- Closes the rear of a 16 mm air cylinder and stops its piston. Datum: the plane where the piston's bumper lands, depths counted rearward.
- Barrel: 16 mm bore to 2.2 mm, a 30 degree cone to 17 mm at 3.1 mm, rear face at 6 mm.
- Holding ring: DIN 472 17 x 1, front face at 3.8 mm; its lugs reach in to 5 mm from the axis. It has to snap home freely.
- Seal: O-ring 14 x 1.
- Bumper: 13.5 mm outside, 9.6 mm inside. Within it a nose of 8.2 mm ends 1.2 mm short of the datum and a rivet head 0.2 mm short; in the worst stop both travel 1.3 mm further.
- Loads: 211 N at proof pressure; rarely 2 kN from the bumper.
- It must come out for service. 20,000 a year.

This is a short plug that must seal, take a blow and come out again. It is turned from 6061-T6 bar, inner end first, and chromated.

The inner face stays flat for the bumper. A dish in it, 9 mm across and 1.7 mm deep, gives the rivet head 1.9 mm before contact, against the 1.3 mm expected. The O-ring groove, 1.3 mm wide with a 14.4 mm root, squeezes the cord by a fifth. Behind it 1.7 mm of metal carries the load out to the ring: 2000/(π x 14.4 x 1.7) = 26 MPa in shear.

The cone on the outside stops 0.2 mm short of the barrel's, so the plug can be pushed in a little while the ring seats; air then holds it back against the ring. For pulling it out there is an 8 mm boss, 1.2 mm high, which clears the ring's lugs by 1 mm and stays below the barrel's rear face.

The model, in build123d:

```python
"""Head cover. Rear plug: a flat face for the bumper, a dish for the piston's nose and the rivet, and a boss to grip. Its inner face is z = 0, and Z points to the rear. A size that ends in _AT is a distance behind the barrel's front face, which lies 44 mm ahead of the inner face."""

from math import radians, tan
from build123d import *

BORE = 16
STROKE = 10
TRAVEL = STROKE + 0.4  # from bumper to bumper, so that the stroke keeps its +1/0 at all tolerances
EDGE = 0.3  # broken edges and small lead-ins
LEAD = 30  # degrees of the lead-ins that seals pass
SEAT_D = 17  # seats of both covers
REAR_SEAT_AT = 47.1
MOAT_DEPTH = 1.5
RING_GROOVE_AT = 47.7
RING_GROOVE_W = 1.1
COVER_AT = MOAT_DEPTH
COVER_LENGTH = 13
SPIGOT_D = BORE - 0.08  # both covers
GASKET_ROOT_D, GASKET_GROOVE_W = 14.4, 1.3
REAR_GASKET_AT = 44.8
BUSH_D = 9
BUMPER_THICK = 3
PISTON_LENGTH = 13.1
PISTON_AT = COVER_AT + COVER_LENGTH + TRAVEL + BUMPER_THICK
PISTON_END_AT = PISTON_AT + PISTON_LENGTH
HEAD_AT, HEAD_FLANGE_D = PISTON_END_AT + BUMPER_THICK, SEAT_D - 0.1
HEAD_CONE_AT = REAR_SEAT_AT + 0.2  # air holds the cover back on its ring; the play lets the ring seat
DISH_D, DISH_AT = BUSH_D, 45.7  # clears nose and rivet with the bumper squeezed by up to 1.9
BOSS_D, BOSS_AT = 8, 49
RING_THICK = 1
RING_AT = RING_GROOVE_AT + RING_GROOVE_W - RING_THICK


def half_section(*points):
    """A sketch for revolving about Z, from (diameter, z) corners."""
    with BuildSketch(Plane.XZ) as sketch:
        Polygon(*[(d / 2, z) for d, z in points], align=None)
    return sketch.sketch


def groove(root_d, top_d, z, width):
    """The half section of a square groove."""
    return half_section((root_d, z), (top_d, z), (top_d, z + width), (root_d, z + width))


def lead(d0, d1):
    """Length of a lead-in between two diameters."""
    return abs(d1 - d0) / 2 / tan(radians(LEAD))


dish, cone, back, boss = DISH_AT - HEAD_AT, HEAD_CONE_AT - HEAD_AT, RING_AT - HEAD_AT, BOSS_AT - HEAD_AT
with BuildPart() as cover:
    revolve(half_section(
        (0, dish), (DISH_D, dish), (DISH_D, EDGE), (DISH_D + 2 * EDGE, 0),
        (SPIGOT_D - 2 * EDGE, 0), (SPIGOT_D, EDGE), (SPIGOT_D, cone - lead(SEAT_D, SPIGOT_D)),
        (HEAD_FLANGE_D, cone - lead(SEAT_D, HEAD_FLANGE_D)), (HEAD_FLANGE_D, back),
        (BOSS_D, back), (BOSS_D, boss - EDGE), (BOSS_D - 2 * EDGE, boss), (0, boss)))
    revolve(groove(GASKET_ROOT_D, BORE, REAR_GASKET_AT - HEAD_AT, GASKET_GROOVE_W), mode=Mode.SUBTRACT)

result = cover.part
```
